A robot's head tilts on two stub axles. This one turns freely and also shows a fixed encoder the head's angle.

Measured inward from the inner face of the head's side plate, in mm:
- Side plate: 2.28 thick, centring hole 16.3, four 4.5 holes on a 26 circle.
- Ball bearing 15×28×7: outer face at 7.5; its inner ring is 19 across, and only that ring may be touched.
- Encoder: face at 17. It reads a disc magnet, 6×2.5, across 1.5 of air; the magnet must sit on the axis.
- A stop pin passes 29 from the axis.

Loads: 306 N across the axle at the bearing and 100 N along it, when someone pushes the head's top sideways. Tilt is 35° in all. Dry, indoors. 1,000 a year.

Aluminium 6061 carries the load easily and, being non-magnetic, leaves the magnet's field alone. The part is round throughout, so it is turned from bar. Journal, shoulder and magnet pocket are cut in one chucking, which keeps the magnet true to the bearing.

The 15 mm journal ends at 15.5 mm, 1.5 mm short of the encoder. Its pocket is 6.1 mm across and 2.5 mm deep, with a small lead-in, so the magnet sits flush. An 18 mm collar meets the bearing, smaller than the 19 mm inner ring.

The bearing's middle lies 3.5 mm from that shoulder, so 306 N bends the journal to only about 3 MPa. Its diameter comes from the bearing.

A flange of 36 mm lies against the side plate, with a 16 mm pilot in the plate's hole. It is 6 mm thick, which gives the four M4 threads one and a half diameters of depth.

The model, in FreeCAD:

```python
"""Encoder trunnion."""

import math
import FreeCAD as App
import Part
from FreeCAD import Vector

YOKE_HALF = 50
TILT_BEARING, TILT_FLANGE = (15, 28, 7), (30.5, 1.5)  # F6902
MAGNET, MAGNET_HOLE = (6, 2.5), 6.1
CHEEK_X, TRUNNION_D, TRUNNION_T, TRUNNION_PILOT, TRUNNION_PCD, TRUNNION_END_X = 59, 36, 6, 16, 26, 43.5
Z = Vector(0, 0, 1)


def sin(degrees):
    return math.sin(math.radians(degrees))


def cos(degrees):
    return math.cos(math.radians(degrees))


def bearing(radius, angle):
    """The point in plan at that angle from straight ahead."""
    return radius * sin(angle), -radius * cos(angle)


def circle_of(pcd, count=4, first=45):
    return [bearing(pcd / 2, first + k * 360 / count) for k in range(count)]


def countersink(at, way, d):
    """What a 90 degree spot drill takes out from a point, drilling along way."""
    return Part.makeCone(d / 2, 0, d / 2, at, way)


LEAD_IN = 0.5
TRUNNION_SHOULDER, TRUNNION_END, TRUNNION_COLLAR, TRUNNION_PILOT_L = YOKE_HALF + TILT_FLANGE[1] - CHEEK_X, TRUNNION_END_X - CHEEK_X, 18, 2
JOURNAL_END, MAGNET_MOUTH = Vector(0, 0, TRUNNION_END), MAGNET_HOLE + 2 * LEAD_IN


def trunnion(face, pilot_end):
    """Journal, flange and pilot. The inner face of the head's side plate is z = 0, and inward is -z."""
    flange = Part.makeCylinder(TRUNNION_D / 2, TRUNNION_T + face, Vector(0, 0, -TRUNNION_T))
    rim = [e for e in flange.Edges if abs(e.CenterOfMass.z - face) < 1e-4]
    flange = flange.makeChamfer(LEAD_IN, rim)
    pilot = Part.makeCylinder(TRUNNION_PILOT / 2, pilot_end - face, Vector(0, 0, face))
    collar = Part.makeCylinder(TRUNNION_COLLAR / 2, face - TRUNNION_SHOULDER, Vector(0, 0, TRUNNION_SHOULDER))
    journal = Part.makeCylinder(TILT_BEARING[0] / 2, face - TRUNNION_END, JOURNAL_END)
    hub = flange.multiFuse([pilot, collar, journal]).removeSplitter()
    rims = [e for e in hub.Edges if min(abs(e.CenterOfMass.z - z) for z in (TRUNNION_END, pilot_end)) < 1e-4]
    return hub.makeChamfer(LEAD_IN, rims)


hub = trunnion(0, TRUNNION_PILOT_L)
for x, y in circle_of(TRUNNION_PCD):
    hub = hub.cut(Part.makeCylinder(2, TRUNNION_T, Vector(x, y, -TRUNNION_T)))
# for the magnet that the encoder reads across 1.5 of air
hub = hub.cut(Part.makeCylinder(MAGNET_HOLE / 2, MAGNET[1], JOURNAL_END))
hub = hub.cut(countersink(JOURNAL_END, Z, MAGNET_MOUTH))

result = hub.removeSplitter()
Part.show(result)
```
